A stick battery of 2.9 kg slides into a rectangular tube on a cleaning machine. The cap closes the tube behind it and is taken off by hand every day.

Measured from the tube's open end:
- Tube: 40 × 60 mm outside, 3 mm wall. A 5.5 mm hole in one narrow side, 7.5 mm in, takes an M5 × 12 thumb screw.
- The battery's end lies 16 mm in. The cap must keep it from sliding out of its socket.
- A pull tab, 20 mm wide and 8 mm thick, stands 14 mm out from the battery. It lies 8.5 mm off the tube's middle, away from the screw.
- Beyond the end, two painted plates stand 40 mm apart, flush with the tube's wide sides. The cap has to pass between them.

Rain, spray, and jolts when the machine lands. 50 a year.

The cap is a plug with a flange. The plug is 33.4 × 53.4 mm, 0.3 mm smaller all round than the tube's inside. It goes 15 mm in and so stops 1 mm from the battery, which can't leave its socket.

The pull tab needs the same space. A slot 16 mm wide, right across the plug, gives it 4.5 mm on the screw's side and 3.5 mm on the other. That leaves a solid block on the screw's side, deep enough for 12 mm of M5 thread. The thumb screw also holds the cap against jolts.

The flange is 6 mm thick and as high as the tube, but only 38 mm wide. It therefore passes the plates with 1 mm on each side before paint. A 0.8 mm chamfer on the plug helps it in.

A plain flange would give the hand no hold: it is flush with the tube's narrow sides, and its other two edges lie between the plates. Its outer face therefore has an M5 hole, 12 mm deep, for a 20 mm knob with a 10 mm stainless stud, set with thread locker. The flange alone is too thin for that thread, so the hole lies 6 mm off the middle toward the screw, where it runs on into the solid block and leaves 3.5 mm beside the slot. The plates leave only 10 mm on each side of the knob; thumb and finger take it from the tube's narrow sides.

It is milled from 6061: fifty a year don't justify a mould. A thread cut straight into aluminium wears under a steel screw that is turned every day, so the thumb screw's hole must get a stainless wire insert, M5 and 7.5 mm long, which the program doesn't draw. Powder coat protects it.

The part in FreeCAD (millimetres):

```python
"""Battery cap."""

import FreeCAD as App
import Part
from FreeCAD import Vector

LEAD_IN = 0.8  # chamfer on the plug's end
WALL = 3
CORNER = 2
BOOM_W = 40
BOOM_H = 60
GRIP_AT = 8
GRIP_SLOT = 16
KNOB_AT = -6  # off the middle, so that the knob's thread runs into the solid block
CAP_T, CAP_PLUG, CAP_PLAY, CAP_TAP = 6, 15, 0.3, 12
CAP_W = BOOM_W - 2  # the flange passes between the painted plates
CAP_INSET = 2 * (WALL + CAP_PLAY)


def rounded_box(width, depth, height, radius, z):
    box = Part.makeBox(width, depth, height, Vector(-width / 2, -depth / 2, z))
    upright = [e for e in box.Edges if abs(e.CenterOfMass.z - z - height / 2) < 0.01]
    return box.makeFillet(radius, upright)


flange = rounded_box(CAP_W, BOOM_H, CAP_T, CORNER, -CAP_T)
plug = rounded_box(BOOM_W - CAP_INSET, BOOM_H - CAP_INSET, CAP_PLUG, WALL, 0)
plug = plug.makeChamfer(LEAD_IN, [e for e in plug.Edges if e.CenterOfMass.z > CAP_PLUG - 0.01])
cap = flange.fuse(plug).removeSplitter()

cap = cap.cut(Part.makeBox(BOOM_W, GRIP_SLOT, CAP_PLUG, Vector(-BOOM_W / 2, GRIP_AT - GRIP_SLOT / 2, 0)))

side = Vector(0, CAP_INSET / 2 - BOOM_H / 2, CAP_PLUG / 2)
cap = cap.cut(Part.makeCylinder(5 / 2, CAP_TAP, side, Vector(0, 1, 0)))  # M5
cap = cap.cut(Part.makeCylinder(4.2 / 2, CAP_TAP + 3, side, Vector(0, 1, 0)))

knob = Vector(0, KNOB_AT, -CAP_T)
cap = cap.cut(Part.makeCylinder(5 / 2, CAP_TAP, knob))  # M5 for the knob that the cap is pulled off by
cap = cap.cut(Part.makeCylinder(4.2 / 2, CAP_TAP + 3, knob))

result = cap.removeSplitter()
Part.show(result)
```
